The head of this robot doesn't turn. It needs a rigid support on the shoulder block, with a way through for the camera's cable.

Heights are from the block's top face, on the body's centre line:
- block: M5 threads at ±27 mm both ways; the cable, 4 mm thick, comes up 16 mm behind the centre
- head: a plastic shell whose underside is at 49 mm; its socket is 60.3 mm across and 22 deep
- two M4 screws come through the shell from behind, at 57 and 66 mm

The head weighs less than 1 kg. People will grab it to steady the robot: allow 200 N sideways at 150 mm. The head must come off without disturbing the block. Ten a year.

The head's socket asks for a round 60 mm post, and the block for a square screw pattern. I turn both in one piece from 6061-T6 bar and mill the square from a collar, which saves a joint in the bending path.

The post reaches 71 mm, the full depth of the socket. Its 50 mm bore runs right through for the cable and leaves a 5 mm wall, which holds the two M4 threads. The push gives 200 N x 0.15 m = 30 N m, under 3 MPa in that tube, so the threads set the wall and not the strength.

The base is 70 x 70 mm and 12 thick. Its M5 cap screws sit in counterbores 5.5 mm deep, just below the top, and their heads stand about 4 mm clear of the post, so a straight key reaches them. With the two M4 screws out and the camera unplugged, the head lifts off and the neck stays.

The model, in build123d:

```python
"""Neck. z = 60 is the block's top face, and +y points to the robot's rear."""

from math import asin, atan2, cos, degrees, dist, hypot, radians, sin
from build123d import *

CLEAR = {2: 2.4, 2.5: 2.9, 3: 3.4, 4: 4.5, 5: 5.5, 6: 6.6}  # ISO 273
CAP_HEAD = {2: 3.8, 2.5: 4.5, 3: 5.5, 4: 7, 5: 8.5, 6: 10}  # ISO 4762
BLOCK, BLOCK_TOP, NECK_BASE_T, NECK_D, NECK_SCREW = 35, 60, 12, 60, 27
CHIN_Z = 109
SKETCH_PLANES = {"X": Plane.YZ, "Y": Plane.XZ, "Z": Plane.XY}
AXES = {"X": Vector(1, 0, 0), "Y": Vector(0, 1, 0), "Z": Vector(0, 0, 1)}


def polar(r, angle, centre=(0, 0)):
    return centre[0] + r * cos(radians(angle)), centre[1] + r * sin(radians(angle))


def corners(u, v, centre=(0, 0)):
    return [(centre[0] + a * u, centre[1] + b * v) for a, b in ((1, 1), (-1, 1), (-1, -1), (1, -1))]


def belt(*wheels):
    """Sketch of a belt run anticlockwise round wheels (u, v, r); r = 0 is a corner, r < 0 a hollow."""
    runs = []
    for (u0, v0, r0), (u1, v1, r1) in zip(wheels, wheels[1:] + wheels[:1]):
        way = degrees(atan2(v1 - v0, u1 - u0) - asin(max(-1, min(1, (r1 - r0) / hypot(u1 - u0, v1 - v0)))))
        leave, end = polar(r0, way - 90, (u0, v0)), polar(r1, way - 90, (u1, v1))
        runs.append((leave, end if dist(leave, end) > 1e-4 else leave, way))
    with BuildSketch() as sketch:
        with BuildLine():
            for (u, v, r), (_, reach, before), (leave, end, after) in zip(wheels, runs[-1:] + runs, runs):
                if dist(reach, leave) > 1e-4:
                    wrap = (after - before) % 360 if r > 0 else -((before - after) % 360)
                    ThreePointArc(reach, polar(r, before + wrap / 2 - 90, (u, v)), leave)
                if dist(leave, end) > 1e-4:
                    Line(leave, end)
        make_face()
    return sketch.sketch


def polygon(points, radius=0):
    """Sketch through corners (u, v) or (u, v, fillet radius)."""
    if sum(a[0] * b[1] - a[1] * b[0] for a, b in zip(points, points[1:] + points[:1])) < 0:
        points = points[::-1]
    wheels = []
    for a, b, c in zip(points[-1:] + points, points, points[1:] + points[:1]):
        before, after = atan2(b[1] - a[1], b[0] - a[0]), atan2(c[1] - b[1], c[0] - b[0])
        turn = (degrees(after - before) + 180) % 360 - 180
        r = (b[2] if len(b) > 2 else radius) * (1 if turn > 0 else -1)
        wheels.append((*polar(r / cos(radians(turn / 2)), degrees(before) + turn / 2 + 90, b), r))
    return belt(*wheels)


def rectangle(u0, u1, v0, v1, radius=0):
    return polygon([(u0, v0), (u1, v0), (u1, v1), (u0, v1)], radius)


def pad(sketch, axis, start, end, mode=Mode.ADD, at=Location()):
    """Extrudes a sketch along X (drawn in y, z), Y (x, z) or Z (x, y)."""
    start, end = sorted((start, end))
    face = at * Pos(AXES[axis] * start) * SKETCH_PLANES[axis].location * sketch
    extrude(face, end - start, dir=(at * Pos(AXES[axis])).position - at.position, mode=mode)


def turned(profile, mode=Mode.ADD, at=Location()):
    """Revolves corners (diameter, z) or (diameter, z, chamfer) about z."""
    flat = [Vector(p[0] / 2, p[1]) for p in profile]
    points = []
    for k, (p, here) in enumerate(zip(profile, flat)):
        sides = (flat[k - 1], flat[(k + 1) % len(flat)])
        points += [here + (q - here).normalized() * p[2] for q in sides] if len(p) > 2 else [here]
    revolve(at * Plane.XZ.location * polygon([(p.X, p.Y) for p in points]), Axis.Z.located(at), mode=mode)


def spots(face, level, points):
    """Places on the face that looks along "+X", "-Y" and so on, z out of the metal; holes and their screws share them."""
    axis, out = face[1], AXES[face[1]] * (1 if face[0] == "+" else -1)
    return [Plane(SKETCH_PLANES[axis].from_local_coords(p) + AXES[axis] * level, z_dir=out).location for p in points]


def holes(places, profile, below=0):
    """Sinks a hole, given as diameters and depths from its mouth down, at each place."""
    with BuildPart(mode=Mode.PRIVATE) as cutter:
        closed = [(0, profile[0][1]), *profile, *([(0, profile[-1][1])] if profile[-1][0] else [])]
        turned([(d, -below - depth) for d, depth in closed])
    with Locations(*places):
        add(cutter.part, mode=Mode.SUBTRACT)


def drilled(d, depth):
    return [(d, 0), (d, depth)]


def counterbored(m, sink, depth, room=1):
    return [(CAP_HEAD[m] + room, 0), (CAP_HEAD[m] + room, sink), (CLEAR[m], sink), (CLEAR[m], depth)]


NECK_SCREWS = spots("+Z", BLOCK_TOP + NECK_BASE_T, corners(NECK_SCREW, NECK_SCREW))
COLLAR_H = 22
HEAD_SCREWS = spots("+Y", NECK_D / 2 + 5, [(0, 8), (0, 17)])

base, top = BLOCK_TOP + NECK_BASE_T, CHIN_Z + COLLAR_H
with BuildPart() as part:
    pad(rectangle(-BLOCK, BLOCK, -BLOCK, BLOCK, 3), "Z", BLOCK_TOP, base)
    turned([(0, base), (NECK_D, base), (NECK_D, top, 0.8), (0, top)])
    holes(spots("+Z", top, [(0, 0)]), drilled(NECK_D - 10, top - BLOCK_TOP))
    holes(NECK_SCREWS, counterbored(5, 5.5, NECK_BASE_T))
    holes([Pos(0, 0, CHIN_Z) * p for p in HEAD_SCREWS], drilled(4, 12))

result = part.part
```
